- Body of a heated wafer chuck: carries the wafer seat, buried conductors and mount. 200 a year.
- Heights run back from the wafer seat; the back face is at 12.5 mm.
- In front: a Ø294 seat plate, its back at 0.5, bonded to this part and to a core Ø285.8 × 3 that starts at 0.55 and is let in. Joints are 0.05 thick.
- Behind: a Ø91 metal flange; on the axis a gas post, Ø11.9, feeding a Ø1.5 port in the core.
- On radius 24: four terminal feet at ±30° and ±150°, two sensor feet at ±90°, all Ø4.9. Post and feet end at 8.5.
- Each terminal meets a Ø6.9 pin from the front, tapering at 118° to Ø5 at 8.5.
- Three Ø5 lift fingers pass at radius 150.5, at −90°, 30° and 150°.
- 500 °C, vacuum and argon plasma; insulates 208 V AC and ±400 V DC.
- Air at 1 bar pushes on the back within Ø68.

The part must insulate at 500 °C yet spread heat, so it is aluminium nitride, in a grade that keeps its resistance when hot. It is pressed, fired and diamond-ground.

A Ø286 recess takes the core and leaves an unbroken rim, 7 mm wide and still 4.3 mm at the notches. The notches are 6 wide and 2.7 deep, which leaves the fingers 0.5 mm at each side.

Behind the recess 8.9 mm of ceramic remains, but only 4.9 under the post. A plate that thin throughout would see 1.24 × 0.1 × 34² / 4.9² = 6 MPa under air pressure.

The four terminal holes are Ø5 from the back and Ø7 from the front. They meet in a 118° cone, a shoulder on which the pins stand during bonding. The sensor holes stop at 8.5, with 4.9 mm of ceramic left, so air can't reach the conductors. The post's socket is Ø12 and 4 deep, with a Ø3 gas hole through its floor. All the sockets leave 0.05 mm round their feet for braze.

The part in build123d (millimetres):

```python
"""Disc."""

from build123d import *

BOND = 0.05  # gap that braze or glaze fills
EDGE, FINE_EDGE = 0.3, 0.2
DISC_D, DISC_T, DISC_EDGE = 300, 12.5, 0.5
NOTCHES, NOTCH_D, NOTCH_DEPTH, NOTCH_ANGLE, NOTCH_BLEND = 3, 6, 2.7, -90, 0.8  # for the tool's lift fingers
RECESS_D = 286
CORE_T = 3
SOCKET_D, SOCKET_DEPTH = 12, 4  # post, terminals and sensor bosses stand equally deep
FACE_T = 0.5
VIA_HOLE = 7  # wider than the terminal's hole, so that the via stands on a conical shoulder
POINT_SLOPE = 0.6  # of that shoulder: a 118 degree drill's
TERMINAL_R, HEATER_ANGLE, SENSOR_ANGLE, ELECTRODE_ANGLE = 24, 30, 90, 150
TERMINAL_HOLE = 5
POST_BORE = 3
CORE_Z = FACE_T + BOND
FLOOR_Z = CORE_Z + CORE_T + BOND
SOCKET_Z = DISC_T - SOCKET_DEPTH
NOTCH_R = (DISC_D + NOTCH_D) / 2 - NOTCH_DEPTH
STEM_D, FOOT_D, VIA_D = (hole - 2 * BOND for hole in (SOCKET_D, TERMINAL_HOLE, VIA_HOLE))
SHOULDER_H, VIA_NOSE_H = (POINT_SLOPE * (d - TERMINAL_HOLE) / 2 for d in (VIA_HOLE, VIA_D))
UP = (Align.CENTER, Align.CENTER, Align.MIN)
DOWN = (Align.CENTER, Align.CENTER, Align.MAX)


def polar(radius, angle):
    return Vector(radius, 0).rotate(Axis.Z, angle)


HEATER_AT = [polar(TERMINAL_R, side * HEATER_ANGLE) for side in (1, -1)]
ELECTRODE_AT = [polar(TERMINAL_R, side * ELECTRODE_ANGLE) for side in (1, -1)]
SENSOR_AT = [polar(TERMINAL_R, side * SENSOR_ANGLE) for side in (1, -1)]


def level(z, *places):
    return [place + (0, 0, z) for place in places]


def notched_plate(stock=0):
    with BuildPart() as plate:
        with BuildSketch(Plane.XY.offset(CORE_Z - stock).rotated((0, 0, NOTCH_ANGLE))) as outline:
            Circle(DISC_D / 2 + stock)
            with PolarLocations(NOTCH_R, NOTCHES):
                Circle(NOTCH_D / 2, mode=Mode.SUBTRACT)
            fillet(outline.vertices(), NOTCH_BLEND + stock)
        extrude(amount=DISC_T - CORE_Z + 2 * stock)
        chamfer(plate.edges().group_by(Axis.Z)[-1], DISC_EDGE + stock)
        chamfer(plate.edges().group_by(Axis.Z)[0], FINE_EDGE + stock)
    return plate.part


with BuildPart() as disc:
    add(notched_plate())
    Cylinder(RECESS_D / 2, FLOOR_Z, align=UP, mode=Mode.SUBTRACT)
    fillet(disc.edges(Select.LAST).sort_by(Axis.Z)[-1], EDGE)
    with Locations((0, 0, DISC_T)):
        CounterBoreHole(POST_BORE / 2, SOCKET_D / 2, SOCKET_DEPTH)
    with Locations(level(DISC_T, *HEATER_AT, *ELECTRODE_AT, *SENSOR_AT)):
        CounterSinkHole(TERMINAL_HOLE / 2, TERMINAL_HOLE / 2 + EDGE, SOCKET_DEPTH, 90)
    with Locations(level(SOCKET_Z - SHOULDER_H, *HEATER_AT, *ELECTRODE_AT)):
        Cylinder(VIA_HOLE / 2, SOCKET_Z, align=DOWN, mode=Mode.SUBTRACT)
        Cone(VIA_HOLE / 2, TERMINAL_HOLE / 2, SHOULDER_H, align=UP, mode=Mode.SUBTRACT)

result = disc.part
```
